- Holds a small shock absorber that stops a sliding fixture at one end of its stroke.
- Shock absorber: M8 x 1 thread along its body, axis horizontal and 7 mm above the table, adjusted by turning it and locked with a nut.
- Table: flat, with two M4 threads 26 mm apart, symmetrical about the absorber's axis and square to it. A pocket 36 mm wide, 12 mm long and 8 mm deep gives room to the lock nut, 13 mm across flats, and its spanner. It starts 7 mm behind the line of the threads, on the side away from the blow.
- Overhead: the fixture's underside passes 16 mm above the table.
- Force: up to 250 N along the absorber's axis, once a cycle.
- 40 a year, for a dry workshop.

With 16 mm under the fixture, the block is 14 mm high and leaves 2 mm. The absorber's axis then lies at mid-height, with 3 mm of metal above and below the M8 thread.

The block is 16 mm deep along the axis, which gives two diameters of fine thread in aluminium. It also resists tipping: 250 N at 7 mm height, held by screws 7 mm from the edge of the nut's pocket, pulls each screw with 250 x 7 / 7 / 2 = 125 N.

The screw heads are sunk, because the fixture passes just above. At 13 mm from the axis their counterbores leave 5 mm of wall to the thread. A width of 40 mm closes round them.

It is milled from 6061 from both sides, tapped on edge and anodised. The thread runs right through, so the block can face either way.

The model, in FreeCAD:

```python
"""Damper block."""

import FreeCAD as App
import Part
from FreeCAD import Vector

DOWN = Vector(0, 0, -1)
BACK = Vector(0, 1, 0)
CLEAR = {3: 3.4, 4: 4.5, 5: 5.5, 6: 6.6, 8: 9}
SINK = {3: 6.5, 4: 7.5, 5: 9.5, 6: 11, 8: 14.5}
SUNK = {m: m + 0.5 for m in SINK}
DAMPER_BLOCK = (40, 16, 14)
DAMPER_SCREWS = (-13, 13)


def drill(shape, spots, way, d, depth):
    return shape.cut([Part.makeCylinder(d / 2, depth, Vector(*spot), way) for spot in spots])


def counterbore(shape, spots, way, m, depth, sunk=None):
    shape = drill(shape, spots, way, CLEAR[m], depth)
    return drill(shape, spots, way, SINK[m], sunk or SUNK[m])


w, d, h = DAMPER_BLOCK
holder = Part.makeBox(w, d, h, Vector(-w / 2, -d / 2, 0))
holder = drill(holder, [(0, -d / 2, h / 2)], BACK, 8, d)  # M8 x 1
holder = counterbore(holder, [(x, 0, h) for x in DAMPER_SCREWS], DOWN, 4, h)

result = holder
Part.show(result)
```
